The hand control of a school radio kit is built on one plate, and later lessons use that plate to mount other small parts. Datum: the middle of its front face, x along it, y up.

In front sits a circuit board, 42 x 29 mm and 1.2 mm thick, with 2.5 mm holes at (-1, 0) and (5, 12.5) for 2.3 x 6 tapping screws. The screw at (5, 12.5) also clamps the wire antenna's eye and its ring terminal on top of the board, each 0.5 mm thick. Flat parts up to 2 mm high are soldered underneath. Its push buttons are at (-8.5, 0) and (6.5, 0); expect thumbs to press with 10 N.

Behind it, a two-cell holder of 58 x 32 x 14 mm is fixed with foam tape, 30 x 24 x 1 mm. Screw points must not come through to the holder. A child holds the plate in one hand, so keep it under 110 x 50 mm. Indoor use; 20,000 a year.

Dozens of holes plus raised bosses in one piece mean injection moulding, and ABS is stiff and takes tapping screws well. The plate is 95 x 40 mm.

Its web is 2.4 mm thick inside a rim 4 mm deep, which stiffens it without a thick section. The hollow back also leaves a flat bed for the tape and holder.

Two bosses lift the board 2.5 mm, clear of the parts beneath. One stands exactly midway between the buttons, so a push on either lands 7.5 mm from it. The screws run in 1.8 mm pilots through boss and web. Below the 1.2 mm board, a 6 mm screw reaches 4.8 mm into 4.9 mm of plastic, so its point stays inside. The screw that also holds the antenna and its terminal sits 1 mm higher and reaches 3.8 mm.

For later lessons the face carries 62 slots of 8 x 2.2 mm on a 10 x 5 mm grid, with 48 pilots of 1.8 mm between them; the second boss uses one of these. Each corner has a further pilot in a boss. All holes run front to back, so the mould opens straight.

The model, in CadQuery:

```python
"""Transmitter plate."""

import math
import cadquery as cq

PILOT = 1.8
DRAFT = 1
PLATE_L, PLATE_W, PLATE_H, PLATE_T, PLATE_RIM, PLATE_R = 95, 40, 4, 2.4, 1.5, 2.5
GRID, GRID_COUNT, GRID_SLOT, GRID_HOLE = (10, 5), (9, 7), 8, 2.2
CORNER_HOLES = (90, 35)
TX_BOSS_D, TX_BOSS_H = 4.6, 2.5  # under the board
TX_HOLES = [(-1, 0), (5, 12.5)]


def lean(depth):
    """How far a moulded wall of this depth leans."""
    return depth * math.tan(math.radians(DRAFT))


back = cq.Workplane("XY", origin=(0, 0, -PLATE_H))

plate = (
    back.placeSketch(cq.Sketch().rect(PLATE_L, PLATE_W).vertices().fillet(PLATE_R))
    .extrude(PLATE_H, taper=DRAFT)
    .faces(">Z")
    .edges()
    .fillet(0.5)
)

# hollow back with a boss in each corner
hollow = (
    cq.Workplane("XY", origin=(0, 0, -PLATE_H))
    .rect(PLATE_L - 2 * PLATE_RIM, PLATE_W - 2 * PLATE_RIM)
    .extrude(PLATE_H - PLATE_T, taper=DRAFT)
)
boss = cq.Solid.makeCone(2.1, 2.2, PLATE_H - PLATE_T)
corner_bosses = (
    cq.Workplane("XY", origin=(0, 0, -PLATE_H))
    .rarray(*CORNER_HOLES, 2, 2)
    .eachpoint(lambda loc: boss.moved(loc), True)
)
pilot = cq.Solid.makeCone(PILOT / 2 + lean(PLATE_H), PILOT / 2, PLATE_H)
corner_pilots = (
    cq.Workplane("XY", origin=(0, 0, -PLATE_H))
    .rarray(*CORNER_HOLES, 2, 2)
    .eachpoint(lambda loc: pilot.moved(loc), True)
)
plate = plate.cut(hollow).union(corner_bosses).cut(corner_pilots)

tx_boss = cq.Solid.makeCone(TX_BOSS_D / 2 + lean(TX_BOSS_H), TX_BOSS_D / 2, TX_BOSS_H)
plate = plate.union(
    cq.Workplane("XY").pushPoints(TX_HOLES).eachpoint(lambda loc: tx_boss.moved(loc), True)
)

# a boss takes the place of the middle slot
slots = [
    (GRID[0] * (i - GRID_COUNT[0] // 2), GRID[1] * (j - GRID_COUNT[1] // 2))
    for i in range(GRID_COUNT[0])
    for j in range(GRID_COUNT[1])
    if (i, j) != (GRID_COUNT[0] // 2, GRID_COUNT[1] // 2)
]
holes = (
    cq.Workplane("XY", origin=(0, 0, -PLATE_H))
    .pushPoints(slots)
    .slot2D(GRID_SLOT, GRID_HOLE)
    .rarray(*GRID, GRID_COUNT[0] - 1, GRID_COUNT[1] - 1)
    .circle(PILOT / 2)
    .pushPoints(TX_HOLES[:1])
    .circle(PILOT / 2)
    .pushPoints([(-(CORNER_HOLES[0] + 1) / 2, 0), ((CORNER_HOLES[0] + 1) / 2, 0)])
    .circle(0.5)
    .extrude(2 * PLATE_H)
)

result = plate.cut(holes)
```
